When someone forces the fingers of this prosthetic hand, a clutch between a spur gear and its shaft has to slip. The part is that gear.

Axial places from the inner face of the clutch hub's flange, positive toward the nut, in mm:
- Hub: round seat 14.95 across, 0 to 1.45; flange 21.2 across, -1.1 to 0.
- A bronze washer on each side, 21.4 outside, 15.2 bore, 0.3 thick. Beyond the second, a pressure plate, 21.4 across and 1 thick, free to move along the hub.
- Clamping force 1,520 N; slip at 3.1 N m, greased.
- Driving pinion: module 0.5, 11 teeth, shift +0.35, axis 18.25 away, teeth from -1.1 to 2.2.
- Fixed walls at -1.3 and 2.4 where the gear meshes.

The pinion's teeth lie level with the hub's flange and both washers, so the clutch can't stand beside the gear. I put it inside: the gear is a toothed rim 3 mm wide with a thin web, and the washers, most of the flange and part of the pressure plate lie in recesses to either side.

The web is 1 mm thick. It is squeezed evenly from both sides, so it mainly sees pressure. Its 15 mm bore runs on the hub with 0.05 mm of play. The recesses are 26.4 mm across, which clears the washers and leaves 1.5 mm of rim under the teeth.

The centre distance gives 62 teeth, with a shift of -0.35 to match the pinion. At slip they carry 3.1 N m / 15.5 mm = 200 N.

The blank is turned from 16MnCr5 with both recesses and hobbed. Case-hardening then serves teeth and friction faces at once, and the bore is ground last.

CAD program (CadQuery, mm):

```python
"""Wheel.

Origin: the face on the nut's side. Z points toward the hub's flange, whose inner face lies at Z = 2; the X values are places along the shaft in the hand, in the same direction.
"""

import math
import cadquery as cq


def polar(radius, angle):
    return radius * math.cos(math.radians(angle)), radius * math.sin(math.radians(angle))


WHEEL = (0.5, 62, -0.35)  # module, teeth, profile shift
BACKLASH = 0.08  # in modules: off each gear's tooth


def tip_d(gear):
    module, teeth, shift = gear
    return module * (teeth + 2 + 2 * shift)


WHEEL_X = (24.2, 27.2)
WHEEL_RECESS = 26.4
WHEEL_BORE = 15
WHEEL_WEB = (24.9, 25.9)
WHEEL_EDGE = 0.15
WHEEL_WIDTH = WHEEL_X[1] - WHEEL_X[0]


def tooth_flank(gear):
    """Points (radius, degrees from the tooth's middle) up one involute flank."""
    module, teeth, shift = gear
    pitch, pressure = module * teeth / 2, math.radians(20)
    base = pitch * math.cos(pressure)
    low, high = pitch - module * (1.25 - shift), tip_d(gear) / 2
    half = (math.pi / 2 + 2 * shift * math.tan(pressure) - BACKLASH) / teeth + math.tan(pressure) - pressure
    radii = [low, low + 0.4 * (high - low), high]
    rolls = [math.acos(base / r) for r in radii]
    return [(r, math.degrees(half - math.tan(roll) + roll)) for r, roll in zip(radii, rolls)]


def tooth_gaps(gear, width):
    """What the hob takes from a blank, with a tooth left on +X."""
    flank, step = tooth_flank(gear), 360 / gear[1]
    (root, root_angle), (tip, _) = flank[0], flank[-1]
    gaps = cq.Workplane("XY").circle(tip + 1).moveTo(*polar(root, -root_angle))
    for k in range(gear[1]):
        rising, falling = ([polar(r, k * step + way * a) for r, a in flank] for way in (-1, 1))
        gaps = (
            gaps.threePointArc(rising[1], rising[2])
            .threePointArc(polar(tip, k * step), falling[2])
            .threePointArc(falling[1], falling[0])
            .threePointArc(polar(root, (k + 0.5) * step), polar(root, (k + 1) * step - root_angle))
        )
    return gaps.close().extrude(width)


blank = (
    cq.Workplane("XY")
    .circle(tip_d(WHEEL) / 2)
    .circle(WHEEL_BORE / 2)
    .extrude(WHEEL_WIDTH)
    .faces("<Z").workplane()
    .circle(WHEEL_RECESS / 2)
    .cutBlind(-(WHEEL_WEB[0] - WHEEL_X[0]))
    .faces(">Z").workplane()
    .circle(WHEEL_RECESS / 2)
    .cutBlind(-(WHEEL_X[1] - WHEEL_WEB[1]))
    .edges("<Z or >Z").chamfer(WHEEL_EDGE)
    .edges(cq.selectors.RadiusNthSelector(0)).chamfer(WHEEL_EDGE)
)

result = blank.cut(tooth_gaps(WHEEL, WHEEL_WIDTH))
```
